The body of a robot's left hand, 20 a year. Datum: the wrist joint; x towards the back of the hand, y away from the thumb, z up the arm.

- Wrist block: sits on top at z = -24, with 3.4 mm holes at x = ±9, y = -9 and 16.
- Four finger drives: knuckle axes at x = 0 and (y, z) = (-30, -93), (-11, -96), (8, -93), (26, -85). Each body is 12 × 13 mm and stands 9.5 to 36 mm above its axis, with an M2 thread at 18 mm.
- Thumb drive: the same body, lying along y from an axis at x = -13, y = -27, z = -35.
- Thumb root: turns about that axis, which runs along z, from 25° to 90° off -y towards the palm side.
- Converter, 9 × 24 × 10 mm, with a lead to every drive. The supply enters from the block near x = 6.5.
- Wrist disc: swings down over the back to x = 18, z = -31.5.
- Back cover: 2 mm thick, over what lies beyond x = 6.5. Grip pad: 18 × 34 mm.
- Load: 3 kg hooked in the fingers, 110 mm below the block; 1.1 N·m at each drive.

Five deep pockets in two directions and crossing channels would need many set-ups to mill. Printed in PA12 powder they cost nothing extra, so the palm is one solid body with the rooms left out.

Each drive's pocket has 0.3 mm of play. One M2 screw from the palm side draws the drive against a wall 1.5 mm thick under the head. Between the finger pockets 4.4 to 5.4 mm of nylon remain. At the hand's edges the plain surface leaves too little: the top of the little finger's pocket would break through it by up to 1.7 mm, in a window about 12 mm wide and 7 mm high, and the index finger's would keep 0.3 mm or less. So both have a wall 1.2 mm thick outside the pocket, from 1.2 mm above its top down to z = -68, where the palm itself is thick enough. Towards the back these walls end at x = 6.3, or the cover wouldn't seat; its edge closes the pocket there. The little finger's wall stands less than 1 mm outside the hand's outline. The pockets open into a cross channel 18 mm high, where the converter lies and the leads part.

The thumb's drive lies under one of the block's four holes, so only three are used, with 2.3 mm pilots for thread-forming screws. With the forearm level the load gives 29.4 N × 0.11 m = 3.2 N·m, or about 180 N on a screw across 18 mm. A pull test should confirm that.

The back is hollowed for the wrist disc, and a flat takes the grip pad. Apart from the two walls, the surface lies 2.2 mm under the hand's outline, for cover and glue.

The part in build123d (millimetres):

```python
"""Left palm."""

import math
from functools import cache
from build123d import *

HAND_SKIN = ((-12, -20, 19, -24, 25, 2.4), (-30, -24, 21, -30, 29, 2.8), (-55, -22, 21, -39, 35, 3.2), (-80, -16, 18, -43, 38, 4), (-105, -14, 15, -43, 38, 4))
PANEL = 2.0
BOND = 0.2  # glue line
FAR = 500  # beyond any link
X, Y, Z = Vector(1, 0, 0), Vector(0, 1, 0), Vector(0, 0, 1)
FRONT_VIEW = Plane(origin=(0, 0, 0), x_dir=X, z_dir=-Y)  # outlines in x and z
SIDE_VIEW = Plane.YZ  # outlines in y and z
TOP_VIEW = Plane.XY


def even(rows, count):
    """Rows at even steps, on curves that pass through the given ones and never overshoot them."""
    steps = [math.hypot(b[0] - a[0], max(abs(v - u) for u, v in zip(a[1:5], b[1:5]))) for a, b in zip(rows, rows[1:])]
    rates = [[(v - u) / h for u, v in zip(a, b)] for a, b, h in zip(rows, rows[1:], steps)]
    slopes = [rates[0], *([2 * p * q / (p + q) if p * q > 0 else 0 for p, q in zip(a, b)] for a, b in zip(rates, rates[1:])), rates[-1]]
    out = []
    for i in range(count):
        s, k = i * sum(steps) / (count - 1), 0
        while k < len(steps) - 1 and s > steps[k]:
            s, k = s - steps[k], k + 1
        t, h = s / steps[k], steps[k]
        out.append([(1 + 2 * t) * (1 - t) ** 2 * a + t * (1 - t) ** 2 * h * p + t * t * (3 - 2 * t) * b + t * t * (t - 1) * h * q
                    for a, b, p, q in zip(rows[k], rows[k + 1], slopes[k], slopes[k + 1])])
    return out


def round_row(row, count, start):
    """Points round one row; start is the first one's angle from +y, towards +x."""
    z, x0, x1, y0, y1, n = row
    turns = [2 * math.pi * k / count + math.radians(start) for k in range(count)]
    full = [(abs(math.sin(t)) ** n + abs(math.cos(t)) ** n) ** (-1 / n) for t in turns]
    return [Vector((x0 + x1 + (x1 - x0) * r * math.sin(t)) / 2, (y0 + y1 + (y1 - y0) * r * math.cos(t)) / 2, z) for t, r in zip(turns, full)]


@cache
def skin(rows, under=0.0, start=30, around=24):
    """The smooth solid through rows, or the one that lies so far under its surface."""
    rings = [round_row(row, around, start) for row in even(rows, min(2 * len(rows), 20))]
    wires = []
    for i, ring in enumerate(rings):
        before, after = rings[max(i - 1, 0)], rings[min(i + 1, len(rings) - 1)]
        inward = [(ring[(k + 1) % around] - ring[k - 1]).cross(after[k] - before[k]).normalized() for k in range(around)]
        depth = under if rows[-1][0] > rows[0][0] else -under
        points = [p + n * depth for p, n in zip(ring, inward)]
        if i in (0, len(rings) - 1):
            level = sum(p.Z for p in points) / around
            points = [Vector(p.X, p.Y, level) for p in points]
        wires.append(Wire([Edge.make_spline(points, periodic=True, parameters=list(range(around + 1)))]))
    return Solid.make_loft(wires)


def rounded(*corners):
    """A polygon through corners (u, v) or (u, v, radius)."""
    ends = []
    for a, b, c in zip(corners[-1:] + corners[:-1], corners, corners[1:] + corners[:1]):
        tip, r = Vector(*b[:2]), b[2] if len(b) > 2 else 0
        back, on = (Vector(*a[:2]) - tip).normalized(), (Vector(*c[:2]) - tip).normalized()
        half = math.radians(back.get_angle(on)) / 2
        leg = r / math.tan(half)
        ends.append((tip + back * leg, r and tip + (back + on).normalized() * (r / math.sin(half) - r), tip + on * leg))
    edges = []
    for (first, middle, last), following in zip(ends, ends[1:] + ends[:1]):
        if isinstance(middle, Vector):
            edges.append(Edge.make_three_point_arc(first, middle, last))
        if (following[0] - last).length > 1e-6:
            edges.append(Edge.make_line(last, following[0]))
    return Face(Wire(edges))


def oblong(u0, u1, v0, v1, r=0):
    return rounded((u0, v0, r), (u1, v0, r), (u1, v1, r), (u0, v1, r))


def slab(view, face, low=-FAR, high=FAR):
    """An outline of one view, drawn out from low to high along the axis that the view hides."""
    way = Y if view is FRONT_VIEW else view.z_dir
    return Solid.extrude(Pos(way * low) * (view * face), way * (high - low))


def block(x=(-FAR, FAR), y=(-FAR, FAR), z=(-FAR, FAR)):
    return Solid.make_box(x[1] - x[0], y[1] - y[0], z[1] - z[0], Plane(origin=(x[0], y[0], z[0])))


def rod(at, along, d, length):
    return Solid.make_cylinder(d / 2, length, Plane(origin=at, z_dir=along))


CLEARANCE = {2: 2.4, 2.5: 2.9, 3: 3.4, 4: 4.5, 5: 5.5, 6: 6.6}
PILOT = 2.3
PALM_Z, PALM_SCREWS = -24, [Vector(x, y) for x, y in ((9, -9), (9, 16), (-9, 16))]  # of the left hand


def above(z):
    return block(z=(z, FAR))


KNUCKLES = {"index": (-30, -93), "middle": (-11, -96), "ring": (8, -93), "little": (26, -85)}
SERVO = (6, 6.5, 9.5, 36)  # half its thickness and width; where its body begins and ends
SERVO_PLAY, SERVO_SCREW, SERVO_FLOOR = 0.3, 18, 1.5  # in its pocket; from the axis to its M2 thread; under that screw's head
EDGE_WALL, EDGE_WALL_FOOT = 1.2, -68  # outside the index and the little finger's pockets; its lower end, inside the palm's own surface
CHANNEL_FLOOR = -61
THUMB_AT = Vector(-13, -27, -35)
PALM_PAD = (18, 34)
FINGER_PAD_AT, THUMB_PAD_AT, PALM_PAD_AT = (Pos(at) * Rot(0, lean - 90, 0) for at, lean in (((-10, 0, -31), 11), ((-7.3, 0, -20), -9), ((-17, 5, -63), -13)))


def servo_pocket():
    """One screw draws the drive against the wall at -x."""
    half, wide, start, end = SERVO
    return block((-half, half + SERVO_PLAY), (-wide - SERVO_PLAY, wide + SERVO_PLAY), (start - 1, end + SERVO_PLAY)) + \
        rod((0, 0, SERVO_SCREW), -X, CLEARANCE[2], half + SERVO_FLOOR) + rod((-half - SERVO_FLOOR, 0, SERVO_SCREW), -X, 4.4, 10)


def pad_flat(place, size):
    return place * slab(TOP_VIEW, oblong(-size[0] / 2 - BOND, size[0] / 2 + BOND, -size[1] / 2 - 4, size[1] / 2 + 4), 0, 10)


THUMB_DRIVE_AT = Rot(-90, 0, 0)


def knuckle_line(by=0.0):
    """All that lies beyond the knuckles."""
    steps = [(y + dy, z + by) for y, z in KNUCKLES.values() for dy in (-9.5, 9.5)]
    for k in range(1, len(steps) - 1, 2):
        steps[k], steps[k + 1] = (steps[k + 1][0], steps[k][1]), steps[k + 1]
    return slab(SIDE_VIEW, rounded((-60, steps[0][1]), *steps[1:-1], (60, steps[-1][1]), (60, -FAR), (-60, -FAR)))


def wrist_room():
    """What the wrist's disc sweeps over the back of the hand."""
    return slab(FRONT_VIEW, rounded((12, PALM_Z + 1), (18.4, -35), (40, -44.5), (40, PALM_Z + 1)))


def edge_wall(name, side):
    """Closes the pocket of a finger at the hand's edge; towards the back it stops short of the cover."""
    (y, z), (half, wide, _, end) = KNUCKLES[name], SERVO
    outside = y + side * (wide + SERVO_PLAY + EDGE_WALL)
    return block((-half - EDGE_WALL, half + SERVO_PLAY), sorted((y, outside)), (EDGE_WALL_FOOT, z + end + SERVO_PLAY + EDGE_WALL))


@cache
def make_left_palm():
    x, y, z = THUMB_AT
    thumb_room = [slab(TOP_VIEW, rounded((-60, y + SERVO[2]), (x + 9.5, y + SERVO[2], 3), (x + 9.5, -36), (10, -60), (-60, -60)), z - 17, FAR),
                  slab(TOP_VIEW, rounded((-60, y + 13), (-7.6, y + 13, 3), (-7.6, -38), (4, -60), (-60, -60)), -FAR, z - 9)]
    with BuildPart() as palm:
        add(skin(HAND_SKIN, PANEL + BOND))
        add([edge_wall("index", -1), edge_wall("little", 1)])
        for cut in (above(PALM_Z), wrist_room(), knuckle_line(SERVO[2] + 0.5), *thumb_room, [Pos(0, y, z) * servo_pocket() for y, z in KNUCKLES.values()],
                    Pos(THUMB_AT) * THUMB_DRIVE_AT * servo_pocket(), [rod(p + Z * PALM_Z, -Z, PILOT, 9) for p in PALM_SCREWS], pad_flat(PALM_PAD_AT, PALM_PAD),
                    block((-4, FAR), (-32, 28), (CHANNEL_FLOOR, -43)) + block((3, FAR), (-3, 3), (-50, 0)) + block((-14, 0), (9, 13), (-50, -35))):  # the leads' channels
            add(cut, mode=Mode.SUBTRACT)
    return palm.part


result = make_left_palm()
```
